- Tops a lamp's sliding stem tube and carries the first swivelling arm.
- Datum: the tube's top end. The tube is steel, 13 mm outside, bored 11 mm for 7 mm down.
- Above sits the arm's knuckle: a cup 17.1 mm across and 1 mm deep, whose rim comes 1.5 mm above the datum. A bronze washer 0.5 mm thick lies between the faces.
- In the cup's floor is a stop groove, 2.2 mm wide and 1.2 mm deep, on a 6.2 mm radius. The washer is slotted 2.6 mm wide there. This part must work the stop and keep the washer from turning.
- A hollow pivot, M9 x 0.5, screws in from above and reaches 7.5 mm below the bearing face, pulling with 205 N.
- Overhang 1.5 N m; up to 1.5 N m at the stop, until the base turns on the table.
- At the lowest setting its underside lands on a collar with a 13.4 mm hole.
- 3,000 a year.

The part is a threaded flange that has to become one with a thin steel tube. I turn it from free-cutting steel and silver-braze it in. A 10.9 mm spigot, 6 mm long, gives the braze about 200 mm² in the 11 mm bore.

The flange is 16.9 mm across, which enters the knuckle's cup with 0.1 mm a side. Width matters, because the pivot's pull keeps the faces shut only up to 205 N x 8.45 mm = 1.7 N m, and the arms ask for 1.5. At 2 mm thick, the flange puts its face 0.5 mm inside the cup's rim. Its underside has a 1 mm chamfer, and the flat that remains is 14.9 mm across, enough to land on the collar.

The M9 x 0.5 thread runs right through, 8 mm, so the pivot has its full 7.5 mm of grip and the wires a clear way.

The stop tooth is milled from the solid: 1.8 mm wide, 2.4 mm long and 1.5 mm high. It passes through the washer and 1 mm into the groove. At 1.5 N m it sees about 240 N, or 67 MPa in shear.

The model, in OpenSCAD:

```openscad
// Swivel seat.

$fn = 96;

EDGE = 0.3;  // broken edges of turned pieces
FACE_D = 16.9;
PIVOT_D = 9;
TOOTH_W = 1.8;
TOOTH_L = 2.4;
TOOTH_H = 1.5;
STOP_R = 6.2;
SEAT_T = 2;
SEAT_EDGE = 1;
SEAT_D = 10.9;
SEAT_L = 6;

eps = 0.01;

module stop_tooth() {
    translate([STOP_R, 0, SEAT_T - eps])
        linear_extrude(TOOTH_H + eps)
            hull()
                for (side = [-1, 1])
                    translate([0, side * (TOOTH_L - TOOTH_W) / 2])
                        circle(d = TOOTH_W);
}

module face() {
    rotate_extrude()
        polygon([
            [0, 0],
            [FACE_D / 2 - SEAT_EDGE, 0],
            [FACE_D / 2, SEAT_EDGE],
            [FACE_D / 2, SEAT_T],
            [0, SEAT_T]
        ]);
}

module spigot() {
    // runs eps into the face
    rotate_extrude()
        polygon([
            [0, -SEAT_L],
            [SEAT_D / 2 - EDGE, -SEAT_L],
            [SEAT_D / 2, -SEAT_L + EDGE],
            [SEAT_D / 2, eps],
            [0, eps]
        ]);
}

module seat() {
    difference() {
        union() {
            face();
            spigot();
        }
        translate([0, 0, -SEAT_L - eps])
            cylinder(d = PIVOT_D, h = SEAT_L + SEAT_T + 2 * eps);
    }
    stop_tooth();
}

seat();
```
